Needed: the link between a customer's stepper motor and the ball screw of a small positioning slide, 1,200 a year.

Distances run along the common axis from the face of the screw's bearing support.

- The screw's journal is 8 mm across and ends at 13 mm.
- The motor's shaft is 6.35 mm across and round. Its tip is at 17 mm, and it comes through a plate whose face is at 28 mm.
- The motor is aligned to the screw at assembly, so no misalignment has to be absorbed. Play or wind-up would spoil positioning.
- Torque up to 1.8 N m both ways, speed up to 1,200 rpm.
- Each shaft can be released on its own, with a key from above.
- At most 30 mm across. It must never rub on the support, even after refitting.

With the shafts aligned at assembly, a rigid sleeve does the job with no play. It is 20 mm across and 25 mm long.

The bore steps from 8 to 6.35 mm at 11 mm depth. Pushed home, the step stops on the journal's end, so the sleeve always starts 2 mm from the support. It ends 1 mm short of the motor's plate and holds 10 mm of the motor's shaft.

A long slit opens one side. A cross slit through half the section parts it into two clamps, each with its own M3 screw, both entered from the same side. Tightened to 1.8 N m, an M3 pulls about 1.8 / (0.2 × 0.003) = 3,000 N. With friction of 0.15 that grips 0.15 × 3,000 × 0.00635 = 2.9 N m on the smaller shaft. Both screws must be class 12.9: 3,000 N on an M3's 5.03 mm² is about 600 MPa, and class 8.8 is only good for 580.

I use 7075-T6 for the short M3 threads. Both bores are reamed in one chucking to share an axis, and the long slit is cut last.

CAD program (CadQuery, mm):

```python
"""Coupling. About z, which starts at the sleeve's end, 2 mm from the bearing support's face, and runs toward the motor; -x is up.
Both clamp screws come from -x and cross the long slit, which lies toward +y.
COUPLING_X and DRIVE_END are counted from the slide's far end, where the support's face is at 182."""

import cadquery as cq

COUPLING_X = 184
LEAD_IN = 0.4  # chamfer of seats and shaft ends
M3 = 3
M3_SEAT = 6
JOURNAL_D, DRIVE_END = 8, 195
COUPLING_D, COUPLING_L, SLIT_W = 20, 25, 1
CLAMP_PITCH, CLAMP_Y = 13, 6
CLAMP_SEAT_Z, CLAMP_CLEAR = 4, 3.3
MOTOR_SHAFT_D = 6.35  # NEMA 23
JOURNAL_SEAT = DRIVE_END - COUPLING_X
CLAMP_ZS = [(COUPLING_L + way * CLAMP_PITCH) / 2 for way in (-1, 1)]


def bore(body, face, d, depth, lead_in=LEAD_IN):
    """A flat-bottomed bore with a lead-in, down from the middle of a face."""
    bored = body.faces(face).workplane(origin=(0, 0, 0)).hole(d, depth)
    return bored.faces(face).edges(cq.selectors.RadiusNthSelector(0)).chamfer(lead_in)


coupling = cq.Workplane("XY").circle(COUPLING_D / 2).extrude(COUPLING_L)
# H7 for the screw's journal and the shaft of a NEMA 23 motor; the step stops on the journal's end, clear of the support
coupling = bore(coupling, "<Z", JOURNAL_D, JOURNAL_SEAT)
coupling = bore(coupling, ">Z", MOTOR_SHAFT_D, COUPLING_L)

long_slit = cq.Workplane("XY").box(SLIT_W, COUPLING_D, COUPLING_L, centered=(True, False, False))
cross_slit = cq.Workplane("XY", origin=(-COUPLING_D / 2, 0, COUPLING_L / 2)).box(COUPLING_D, 2 * COUPLING_D, SLIT_W)
coupling = coupling.cut(long_slit).cut(cross_slit)

clamp_points = [(z, 0) for z in CLAMP_ZS]
coupling = (
    coupling.copyWorkplane(cq.Workplane("ZY", origin=(-COUPLING_D / 2, CLAMP_Y, 0)))
    .pushPoints(clamp_points)
    .cboreHole(CLAMP_CLEAR, M3_SEAT, COUPLING_D / 2 - CLAMP_SEAT_Z, COUPLING_D / 2)
    .pushPoints(clamp_points)
    .hole(M3)
)

result = coupling
```
